- Holds a proximity switch that reports the end of a swing.
- Datum: underside of the module's body, z = 0, and the vertical swing axis.
- The target pin's tip passes 18.5 mm from the axis at z = -6, pointing straight at the switch.
- Switch: M5 x 0.5 thread, set to its sensing distance by turning.
- Fixing: two M2.5 threads in the underside, 30 mm from the axis and 5.5 mm either side of the switch's line.
- Keep beyond 25 mm from the axis, where other screws need a key, and above z = -10.5, where a flat tool turns.
- It carries only the switch and its cable. 1,000 a year, two per product.

A plain block does this job: 7 mm thick, 18 mm wide and 9.5 mm high, milled from 6061-T6 flat bar and hard anodised.

The height leaves 1 mm above the turning tool. The switch's thread runs through at 6 mm below the body, in line with the pin, with 1 mm of metal under it. Seven millimetres of thickness gives 14 turns of the fine thread, so the sensing gap can be set closely. A lock nut would have only 4.5 mm from the switch's axis to the tool, so thread sealant holds the setting.

Centred 30 mm from the axis, the block's inner face stands at 26.5 mm. That is clear of the key's room and leaves 8 mm to the pin's tip for the switch to reach across. The switch itself does bar the key, as those other screws stand 20 mm from the axis on its line. They are tightened before the switch goes in; to reach them later, the holder comes off with its switch.

The two M2.5 screws go up either side of the switch. Their heads are sunk 3 mm, so the tool cannot catch them. The screw holes pass the switch's thread with about 1.5 mm between, their sunk heads with only 0.5 mm.

The part in CadQuery (millimetres):

```python
"""Switch holder. Its top lies at z = 0, against the underside of the module's body. The origin is the block's middle, 30 mm along X from the swing axis."""

import cadquery as cq

SIDES = (-1, 1)  # near, far
EDGE = 0.3  # broken edges and lead-ins
STAND = 10.5  # tool face to housing
CAM_Z = 4.5
HOLDER_T = 7
HOLDER_WIDTH = 18
HOLDER_HEIGHT = STAND - 1
HOLDER_PITCH, HOLDER_HEAD, HOLDER_HEAD_DEPTH = 11, 5, 3
SWITCH_THREAD_D = 5  # proximity switch M5 x 0.5, IEC 60947-5-2
SCREW_HOLE = 2.9

holder = (
    cq.Workplane("XY", origin=(0, 0, -HOLDER_HEIGHT))
    .box(HOLDER_T, HOLDER_WIDTH, HOLDER_HEIGHT, centered=(True, True, False))
    .faces("<Z")
    .edges()
    .chamfer(EDGE)
    .faces("<Z")
    .workplane(origin=(0, 0, 0))
    .pushPoints([(0, s * HOLDER_PITCH / 2) for s in SIDES])
    .cboreHole(SCREW_HOLE, HOLDER_HEAD, HOLDER_HEAD_DEPTH)
    .faces(">X")
    .workplane(origin=(0, 0, CAM_Z - STAND))
    .hole(SWITCH_THREAD_D)
)

result = holder
```
